- Job: close the top of a toy drone's propeller hub, keep two swinging blades on their posts and steady the posts' upper ends. An owner must be able to open it to change a blade.
- Datum: the hub's flat upper seat, on the rotor axis; x along the hub, z up.
- Hub: 19.4 x 6.2 mm with round ends. Posts of 2.4 mm at x ±6.4 stand 1 mm above the seat. In the middle is a blind hole, 1.1 mm across and 3.5 mm deep.
- Blades: their roots turn on the posts and end 0.1 mm below the seat. They swing 90° either way and must stay free.
- Load: at 9,200 rpm each blade pulls outward with about 10 N (0.45 g at 25 mm radius).
- It spins, so it must be light and balanced.
- 800,000 a year.

Each post is fixed only at its lower end and takes about 10 N sideways. The cap therefore has a socket over each post, 2.55 mm across and 1.1 mm deep, which supports the top once the post leans by the small clearance.

I mould it in ABS, with the hub's outline and a height of 2.9 mm. The hub's central hole suits a 1.4 x 4 mm tapping screw. Its head sits in a 3 mm well on a 1 mm floor, leaving 3 mm of thread in the hub. One screw on the axis keeps the balance and is all an owner has to undo.

The underside is flat and rests on the hub's seat, not on the blades, so tightening the screw does not pinch them. Eight pockets 0.7 mm deep in the top leave a pattern of ribs. They take out weight evenly on both sides and leave 1.1 mm over the sockets. The top edge has a 0.3 mm chamfer for fingers.

CAD program (build123d, mm):

```python
"""Hub cap. The hub's seat, and so the cap's underside, is at z = 29.8 here, not at z = 0."""

import math
from build123d import *

SIDES = (1, -1)
DRAFT = 1.0
HOLE_DRAFT = 3
CLEAR_D = 1.6
WELL_D = 3.2
HUB_L = 19.4
HUB_W = 6.2
HUB_CAP_Z = 29.8
HUB_TOP = 32.7
HUB_WELL_Z = 30.8
BLADE_PIVOT = 6.4
BLADE_POST_D = 2.4
BLADE_POST_TOP = 30.8
HUB_POCKETS, HUB_POCKET_Y, HUB_POCKET_W, HUB_POCKET_DEPTH = [(2.4, 5.4), (6.2, 8.4)], 1.25, 1.6, 0.7


def slope(angle):
    return math.tan(math.radians(angle))


def post(d, start, end, at=(0, 0), draft=0.0, plane=Plane.XY):
    """A round post or hole, d across at start, narrowing by draft towards end."""
    base = Plane(plane.from_local_coords((*at, start)), x_dir=plane.x_dir, z_dir=plane.z_dir * math.copysign(1, end - start))
    length = abs(end - start)
    return Solid.make_cone(d / 2, d / 2 - length * slope(draft), length, base) if draft else Solid.make_cylinder(d / 2, length, base)


with BuildPart() as cap:
    with BuildSketch(Plane.XY.offset(HUB_CAP_Z)):
        SlotOverall(HUB_L, HUB_W)
    extrude(amount=HUB_TOP - HUB_CAP_Z, taper=DRAFT)
    chamfer(cap.edges().group_by(Axis.Z)[-1], 0.3)
    with BuildSketch(Plane.XY.offset(HUB_TOP)):
        for near, far in HUB_POCKETS:
            with GridLocations(near + far, 2 * HUB_POCKET_Y, 2, 2):
                Rectangle(far - near, HUB_POCKET_W)
        SlotOverall(HUB_L - 1.8, HUB_W - 1.8, mode=Mode.INTERSECT)
    extrude(amount=-HUB_POCKET_DEPTH, taper=HOLE_DRAFT, mode=Mode.SUBTRACT)
    add([post(WELL_D - 0.2, HUB_WELL_Z, HUB_TOP + 1, draft=-DRAFT), post(CLEAR_D, HUB_WELL_Z, HUB_CAP_Z)], mode=Mode.SUBTRACT)
    add([post(BLADE_POST_D + 0.15, HUB_CAP_Z, BLADE_POST_TOP + 0.1, (end * BLADE_PIVOT, 0)) for end in SIDES], mode=Mode.SUBTRACT)

result = cap.part
```
